- Carries the two moving blades of one 400 V pole and swings them 44°. Four stand in a row at 35 mm pitch, each driven from its left.
- Datum: rotor axis, midway between the blades.
- Housing: side walls' inner faces at ±15 mm, with Ø22 bores; Ø27 is free between them.
- Blades: 13 mm wide, outer faces at ±6.5. The right one must lift 0.3. A spring, Ø7 and 6.5 long, presses on it. All sit on a knurled pin, Ø4 x 24.
- The blades must centre themselves on the fixed contacts as these wear.
- First in the row: an earthed steel tang, 5.85 thick, 15.9 across, reaching to −11.2. It must turn 56° freely before it drives. The other three must follow without that delay. The drive's steel side plate, earthed too, lies at −17.5 round a Ø16 hole.
- Last in the row: the rotor turns the spindle of an auxiliary switch, which begins at 17.5 and has the same socket as a rotor.
- Drive: a spring, up to 3.5 N m at each throw. If a blade has welded, the motor pushes as well: about 15 N m in all.
- 4,800 a year.

The rotor has to insulate live blades from an earthed drive and still pass on 3.5 N m, or 15 N m if a blade has welded, so it is moulded in glass-filled PA6 V0.

One shape serves all four places. Its left end has a bow-tie socket in which the flat tang turns 56° before it drives. Its right end has a spigot that fills such a socket with 0.08 mm of play, so the next rotor follows at once.

At 15 N m each wing of the spigot takes 15,000 / (2 x 4.9) = 1,530 N, 4.1 mm from its root. With a section modulus of about 105 mm³ that makes 60 MPa, about half of what damp PA6-GF30 bears. A sharp corner at the root would raise the stress there, so it has a radius of 0.5 mm, and the socket's mouth a chamfer of 0.6 mm to clear it. The designer of the auxiliary switch's spindle is asked for the same chamfer: against a sharp mouth the radius would let the last rotor shift only about 0.2 mm to the right, not its full 0.5 mm.

The blades pass through a window 13.1 mm wide, whose shoulder stops the sprung blade after 0.3 mm of lift. A narrower recess beyond it holds the spring. Between the blades' pin and the socket's floor stand 1.95 mm of solid plastic.

The drum ends 0.2 mm short of the left wall and 0.5 mm short of the right one, so it can shift as the contacts wear. Neighbours can so close up by 0.7 mm. The left end therefore lies at −17.25, and the spigot is 6.8 mm long: that leaves 0.25 mm to the earthed side plate, and 0.75 mm between neighbours, at their ends as at the socket's floor. With the left end at −17.45 and a spigot of 7 mm, the first rotor would meet the side plate after 0.05 mm, and neighbours would have only 0.55 mm between them. To the left of the blades, toward the earthed drive, a groove 2.15 mm deep adds about 3.6 mm of creepage. Small blind holes core the thick ends against sink marks; those beside the spigot stand 0.5 mm clear of its radius.

The model, in FreeCAD, draws the radius at the spigot's root as three flats:

```python
"""Rotor. The blades pass through its window, whose shoulders limit their lift. Its socket takes the crank's tang, or the spigot of its neighbour on the left."""

import FreeCAD as App
import Part
from FreeCAD import Vector
from math import cos, radians, sin, tan

DRAFT = 0.6  # degrees, on the mouldings' deep walls
SLOPE = tan(radians(DRAFT))
POLE_W = 35
POLE_WALL = 2.5
BAR_T = 5
BLADE_W = 13
BLADE_T = 4
BLADE_LIFT = 0.3
BLADE_PIN = (4, 24)
BLADE_PIN_GRIP = 0.04
CRANK_THROW = 100
THROW = 44
LOST_MOTION = CRANK_THROW - THROW  # the crank, which carries the tang, turns so far before the rotors follow
ROTOR_D = 26
ROTOR_JOURNAL = 21.7
COUPLING_D = 17.5
COUPLING_W = 6
COUPLING_L = 7
COUPLING_PLAY = 0.08
ROOT_R = 0.5  # at the spigot's root
MOUTH = 0.6  # chamfer at the socket's mouth, which clears that radius
ROTOR_FLOAT = (0.2, 0.5)  # left and right: each rotor centres its blades on the fixed contacts as they wear
CONTACT_SPRING = (1, 7, 6.5)  # wire, outside, fitted; 48 N, at which the greased contacts of all four poles drag with 1.6 N m
WAIST_R = 0.002  # at the coupling's waist, where the draft widens it

Z = Vector(0, 0, 1)


def polar(radius, angle):
    return radius * cos(radians(angle)), radius * sin(radians(angle))


def outline(points):
    """A polygon in the XZ plane; a corner given as (x, z, radius) is rounded."""
    places = [Vector(p[0], 0, p[1]) for p in points]
    corners = []
    for i, p in enumerate(points):
        corner = places[i]
        if len(p) == 2:
            corners.append([corner])
            continue
        back = (places[i - 1] - corner).normalize()
        ahead = (places[(i + 1) % len(places)] - corner).normalize()
        half = back.getAngle(ahead) / 2
        start = corner + back * (p[2] / tan(half))
        stop = corner + ahead * (p[2] / tan(half))
        middle = corner + (back + ahead).normalize() * (p[2] / sin(half) - p[2])
        corners.append([start, middle, stop])
    edges = []
    for i, corner in enumerate(corners):
        edges.append(Part.LineSegment(corners[i - 1][-1], corner[0]).toShape())
        if len(corner) == 3:
            edges.append(Part.Arc(*corner).toShape())
    return Part.Face(Part.Wire(edges))


def bow_tie(diameter, width, sweep, z, length):
    """What a bar of that width sweeps inside a circle, as it turns anticlockwise from y; it narrows upwards from z."""
    inset = length * SLOPE
    waist, (x, y) = (width / 2 + WAIST_R) / cos(radians(sweep / 2)), polar(diameter, 90 - sweep / 2)
    sections = []
    for height, radius in ((z, WAIST_R), (z + length, WAIST_R + inset)):
        dx, dy = polar(radius, 180 - sweep / 2)
        lower, upper = Vector(waist + dx, -dy, height), Vector(waist + dx, dy, height)
        low_end, high_end = lower + Vector(x, -y, 0), upper + Vector(x, y, 0)
        sections.append(Part.Wire([
            Part.Arc(lower, Vector(waist - radius, 0, height), upper).toShape(),
            Part.LineSegment(upper, high_end).toShape(),
            Part.LineSegment(high_end, low_end).toShape(),
            Part.LineSegment(low_end, lower).toShape(),
        ]))
    gap = Part.makeLoft(sections, True, True)
    solid = Part.makeCone(diameter / 2, diameter / 2 - inset, length, Vector(0, 0, z))
    for side in (0, 180):
        solid = solid.cut(gap.rotated(Vector(), Z, side + sweep / 2))
    return solid


def holes(diameter, start, end, at=((0, 0),)):
    """Drafted holes, from one height to another."""
    depth = abs(end - start)
    way = Z if end > start else -Z
    return [Part.makeCone(diameter / 2, diameter / 2 - depth * SLOPE, depth, Vector(x, y, start), way) for x, y in at]


POLE_ROOM = POLE_W / 2 - POLE_WALL
BLADE_FACE = BAR_T / 2 + BLADE_T
SPRING_FACE, PIN_FLOOR = BLADE_FACE + CONTACT_SPRING[2], -BLADE_FACE - 2


def coupling(z, play=0, length=COUPLING_L):
    """The socket in which a crank's tang has its lost motion; with play, the spigot that fills it."""
    return bow_tie(COUPLING_D - play, COUPLING_W + COUPLING_PLAY - play, LOST_MOTION, z, length)


def flare(steps, play=0):
    """The coupling's bow-tie, made wider all round through (height, by how much) steps: for the spigot's root and the socket's mouth."""
    half, radius = LOST_MOTION / 2, (COUPLING_D - play) / 2
    x, y = polar(COUPLING_D, 90 - half)
    sections = []
    for z, wider in steps:
        waist = ((COUPLING_W + COUPLING_PLAY - play) / 2 + wider) / cos(radians(half))
        places = [Vector(waist, 0, z), Vector(waist + x, -y, z), Vector(waist + x, y, z)]
        sections.append(Part.makePolygon(places + places[:1]))
    gap = Part.makeLoft(sections, True, True)
    section = outline([(0, steps[0][0])] + [(radius + wider, z) for z, wider in steps] + [(0, steps[-1][0])])
    solid = section.revolve(Vector(), Z, 360)
    for side in (0, 180):
        solid = solid.cut(gap.rotated(Vector(), Z, side + half))
    return solid


def window_section(y):
    """The window for the blades and, over it, the room for their spring."""
    grow = abs(y) * SLOPE
    blade, spring = (BLADE_W + 0.1) / 2 + grow, (CONTACT_SPRING[1] + 0.6) / 2 + grow
    floor, shoulder, roof = -BLADE_FACE - grow, BLADE_FACE + BLADE_LIFT + grow, SPRING_FACE + grow
    points = [
        (-blade, floor), (blade, floor), (blade, shoulder), (spring, shoulder),
        (spring, roof), (-spring, roof), (-spring, shoulder), (-blade, shoulder),
    ]
    return Part.makePolygon([Vector(x, y, z) for x, z in points + points[:1]])


end, face, r, j = POLE_W / 2 - 0.05, POLE_W / 2 - ROTOR_FLOAT[1], ROTOR_D / 2, ROTOR_JOURNAL / 2
grooves = [(j, 4.8, 0.5), (r, 5), (r, 8.2), (j, 8.4, 0.5), (j, 12.6, 0.5), (r, 12.8)]  # they lengthen the creepage
left, right = ([*grooves, (r, POLE_ROOM - play), (j, POLE_ROOM - play), (j, z), (0, z)] for play, z in zip(ROTOR_FLOAT, (end - ROTOR_FLOAT[0], face)))  # the socket's floor is measured from end
profile = outline([(p[0], -p[1], *p[2:]) for p in reversed(left)] + right)
rotor = profile.revolve(Vector(), Z, 360)
rotor = rotor.fuse(coupling(face, COUPLING_PLAY, COUPLING_L - ROTOR_FLOAT[0]))
# The root's radius in three flats, sunk 0.02 into the spigot's drafted sides
root = [(face + ROOT_R * (1 - cos(radians(a))), ROOT_R * (1 - sin(radians(a))) - 0.02) for a in (0, 30, 60, 90)]
rotor = rotor.fuse(flare(root, COUPLING_PLAY)).removeSplitter()
mouth = MOUTH + ROTOR_FLOAT[0]  # the chamfer's width at -end, just outside the drum
rotor = rotor.cut(coupling(-end)).cut(flare([(-end, mouth), (1 - end, mouth - 1)]))
for s in (-1, 1):
    window = Part.makeLoft([window_section(s * (r + 1)), window_section(0)], True, True)
    rotor = rotor.cut(window)
rotor = rotor.cut(Part.makeCylinder((BLADE_PIN[0] - BLADE_PIN_GRIP) / 2, end - PIN_FLOOR, Vector(0, 0, PIN_FLOOR)))
for hole in (
    holes(BLADE_PIN[0] + 0.3, end + COUPLING_L, PIN_FLOOR + BLADE_PIN[1])
    + holes(3.4, end, BLADE_FACE + 2.5, [polar(7.5, turn) for turn in (15, 195)])
    + holes(2.6, -end, COUPLING_L - end, [polar(7.5, LOST_MOTION / 2 + turn) for turn in (0, 180)])
    + holes(2.6, end + COUPLING_L, SPRING_FACE + 1.5, [polar(6, LOST_MOTION / 2 + turn + side) for turn in (90, 270) for side in (-22, 22)])
):
    rotor = rotor.cut(hole)

result = rotor.removeSplitter()
Part.show(result)
```
